Main plate of a delivery robot's base, 200 a year, indoors. Wheels hang below it; a cabinet stands on it. Origin at the robot's centre, front −y; mm.
- Wheel drives, M6 from below: (±158.2, ±216.3), (±206.3, ±168.2), (±134.2, ±192.2), (±182.2, ±144.2). Dowels Ø4: (±145.5, ±205), (±195, ±155.5). Each drive brings 56 N m.
- Frame posts below, M6: (±94, ±196), (±184, ±90). A cover's flange lies on top.
- Cabinet posts above, M6: (±125, ±80). Ducts Ø21: (±145, 0).
- Girders, M5 from below: (±158, ±35), (±158, ±95).
- Sight holes Ø20 over the steering leads: (±150, ±122).
- Lidar cable: (0, −184), with three M3 on radius 20, one toward +y.
- M4 threads for deck: (±68, ±221), (±92, ±214), (±134, ±223), (±186, ±112); for units below: (±77, 10), (±77, 90), (±52, 170), (±52, −211), (±35, 224).
- Board standoffs Ø4.2: x 0 and ±80, y −120 and −50.
- Cameras need 105 x 27 at each side's middle.
- Room: 436 x 524, ends R496, corners R58.

Nearly everything here is a hole in one plane, so the part is a flat plate, laser-cut, then reamed, countersunk and tapped. I take 6 mm 6061-T6. An M6 thread gets six turns in it, so the wheel drives screw straight in from below and no nuts are needed under the cover.

The 56 N m from a skidding wheel is shared by four screws. On the 34 mm spacing that is 56 / 0.034 / 2 = about 820 N each, light work for M6. The girders help to keep the plate from bending.

The frame posts' screws are countersunk, because the cover's flange has to lie flat over the outer ones. The dowel holes are 3.98 mm, so the pins press in and stay when a drive comes off. A laser holds only about 0.1 mm, so these eight holes are left out of the cutting, then drilled and reamed.

The outline follows the cover's bowed ends and stays 3 mm inside it. A 112 mm wide notch in the middle of each side clears the camera.

The model, in CadQuery:

```python
"""Top plate. It lies at its height in the robot, z 303 to 309 from the floor."""

import math
import cadquery as cq

HALF_W, HALF_L, END_R, CORNER_R = 222, 266, 500, 62
END_CENTRE = HALF_L - END_R
CORNER_X = HALF_W - CORNER_R
CORNER_Y = END_CENTRE + math.sqrt((END_R - CORNER_R) ** 2 - CORNER_X ** 2)
CORNERS = [(1, -1), (-1, -1), (-1, 1), (1, 1)]  # front left, front right, rear right, rear left
PLATE = 6  # thickness
TIGHT = 0.02
CLEAR = {3: 3.4, 4: 4.5, 5: 5.5, 6: 6.6, 8: 9}
SINK = {3: 6.72, 4: 8.96, 5: 11.2, 6: 13.44}  # ISO 10642 heads


def four(x, y):
    return [(sx * x, sy * y) for sx, sy in CORNERS]


def ring_of(radius, count, start=0):
    return [(radius * math.cos(math.radians(start + 360 * k / count)), radius * math.sin(math.radians(start + 360 * k / count))) for k in range(count)]


def moved_by(points, centre):
    return [(x + centre[0], y + centre[1]) for x, y in points]


WHEEL_X = 178
WHEEL_Y = 188
PORTS = [(6, 34), (6, -34), (-28, 34), (-28, -34)]
DOWEL = (4, 12)
CASE_DOWELS = [(-11, 35), (-11, -35)]
TOP_Z = (303, 309)
FRAME_POSTS = four(94, 196) + four(184, 90)
CABINET_POSTS = four(125, 80)
DUCTS = [(145, 0), (-145, 0)]
DUCT_NECK = 21
GIRDER_SCREWS = four(158, 35) + four(158, 95)
CONTROL_AT = (0, -85)
CONTROL_HOLES = four(80, 35) + [(0, 35), (0, -35)]
CABLE_HOLE = 19
BAY_SCREWS = [(35, 224), (-35, 224)]
COMPUTER_AT = (0, 50)
COMPUTER_SCREWS = four(77, 40)
ROUTER_AT = (0, 170)
ROUTER_SCREWS = [(52, 0), (-52, 0)]
LIDAR_AT = (0, -184)
LIDAR_SCREWS = ring_of(20, 3, 90)
BRACKET_SCREWS = [(52, -211), (-52, -211)]
DECK_SCREWS = four(68, 221) + four(92, 214) + four(134, 223) + four(186, 112)
PLUGS = four(150, 122)
POD_TOP = 52.5
POD_DEEP = 27
FACES = [(0, 0, 1.5 - HALF_L), (90, HALF_W, 0), (180, 0, HALF_L - 1.5), (270, -HALF_W, 0)]  # front, left, rear, right


def plan(inset, z=0):
    k = (END_R - inset) / (END_R - CORNER_R)
    side_x, side_y = HALF_W - inset, CORNER_Y
    bow_x, bow_y = CORNER_X * k, END_CENTRE + (CORNER_Y - END_CENTRE) * k
    return (
        cq.Workplane("XY", origin=(0, 0, z))
        .moveTo(side_x, -side_y)
        .lineTo(side_x, side_y)
        .radiusArc((bow_x, bow_y), inset - CORNER_R)
        .radiusArc((-bow_x, bow_y), inset - END_R)
        .radiusArc((-side_x, side_y), inset - CORNER_R)
        .lineTo(-side_x, -side_y)
        .radiusArc((-bow_x, -bow_y), inset - CORNER_R)
        .radiusArc((bow_x, -bow_y), inset - END_R)
        .radiusArc((side_x, -side_y), inset - CORNER_R)
        .close()
    )


def diagonal(sx, sy):
    """The steering drive of one corner."""
    return cq.Location((sx * WHEEL_X, sy * WHEEL_Y, 0), (0, 0, 1), math.degrees(math.atan2(sy, sx)))


def ports_of(sx, sy, which=PORTS):
    return [(diagonal(sx, sy) * cq.Location((x, y, 0))).toTuple()[0][:2] for x, y in which]


STEERING_SCREWS = [p for corner in CORNERS for p in ports_of(*corner)]
STEERING_DOWELS = [p for corner in CORNERS for p in ports_of(*corner, CASE_DOWELS)]
TOP_TAPS = [*DECK_SCREWS, *BRACKET_SCREWS, *BAY_SCREWS, *moved_by(COMPUTER_SCREWS, COMPUTER_AT), *moved_by(ROUTER_SCREWS, ROUTER_AT)]
STANDOFF_HOLE = 4.2

plate = plan(7, TOP_Z[0]).extrude(PLATE)

# room for the camera pods
pod = (
    cq.Workplane("XY")
    .box(2 * POD_TOP + 7, 2 * POD_DEEP + 8, PLATE, centered=(True, True, False))
    .edges("|Z")
    .fillet(5)
)
for angle, x, y in FACES:
    plate = plate.cut(pod.rotate((0, 0, 0), (0, 0, 1), angle).translate((x, y, TOP_Z[0])))

plate = (
    plate.faces(">Z")
    .workplane(origin=(0, 0, TOP_Z[1]))
    .pushPoints(FRAME_POSTS)
    .cskHole(CLEAR[6], SINK[6], 90)
    .pushPoints(STEERING_SCREWS)
    .hole(6)
    .pushPoints(STEERING_DOWELS)
    .hole(DOWEL[0] - TIGHT)
    .pushPoints(GIRDER_SCREWS)
    .hole(5)
    .pushPoints(CABINET_POSTS)
    .hole(CLEAR[6])
    .pushPoints([LIDAR_AT])
    .hole(CABLE_HOLE)
    .pushPoints(DUCTS)
    .hole(DUCT_NECK + 0.3)
    .pushPoints(PLUGS)
    .hole(20)  # sight holes over the steering leads
    .pushPoints(TOP_TAPS)
    .hole(4)
    .pushPoints(moved_by(LIDAR_SCREWS, LIDAR_AT))
    .hole(CLEAR[3])
    .pushPoints(moved_by(CONTROL_HOLES, CONTROL_AT))
    .hole(STANDOFF_HOLE)
)

result = plate
```
